A swivelling cable guide stands on the roof of a mine robot's sheet-steel shell. Hanging cables catch on the guide, and the roof alone is too weak for that. This piece strengthens it from below. Datum: the guide's upright axis.

- Roof: steel sheet, 2 mm thick. Its flat part is 220 mm wide between the side walls, and reaches 132 mm ahead of the axis and 95 mm behind it.
- The guide's bronze bush passes through with a 40 mm neck. Its 70 mm flange bears from below, and four M5 screws on a 56 mm circle, at 45°, clamp it through this piece and the roof.
- Load: 120 N m in any direction, from a 500 N snag at the guide's top.
- Joined to the roof for good, before painting.
- Forty a year.

Half of the 120 N m goes to each side wall. The bare roof, less the neck's hole, has a section of about 187 × 2 mm across that path: 60 N m / 125 mm³ = 480 MPa, far beyond soft sheet.

A 4 mm plate has four times the modulus per width. At 170 mm long, less the hole, it sees 60 N m / 346 mm³ = 174 MPa if it carries everything. S355 gives that a factor of two.

The plate is 212 mm wide, so it ends 4 mm short of each side wall and hands the load over close to it. Behind the axis it reaches 85 mm, clear of the fold.

It is a flat laser-cut rectangle, welded in. The neck's hole is 40.4 and the screw holes are 5.5, all cut in one go, so they line up with the same holes in the roof.

The model, in build123d:

```python
"""Crest doubler."""

import math
from build123d import *

CLEAR = {3: 3.4, 4: 4.5, 5: 5.5, 6: 6.6, 8: 9, 10: 11, 12: 13.5}  # ISO 273 medium


def circle_of(count, diameter, start=0):
    """Evenly spaced points on a pitch circle."""
    return [(diameter / 2 * math.cos(a), diameter / 2 * math.sin(a)) for a in (math.radians(start + 360 * k / count) for k in range(count))]


SWIVEL_SCREWS = circle_of(4, 56, 45)
DOUBLER = (212, 170, 4)
SWIVEL_HOLE = 40.4
UP = (Align.CENTER, Align.CENTER, Align.MIN)

with BuildPart() as doubler:
    Box(*DOUBLER, align=UP)
    Hole(SWIVEL_HOLE / 2)
    with Locations(*SWIVEL_SCREWS):
        Hole(CLEAR[5] / 2)

result = doubler.part
```
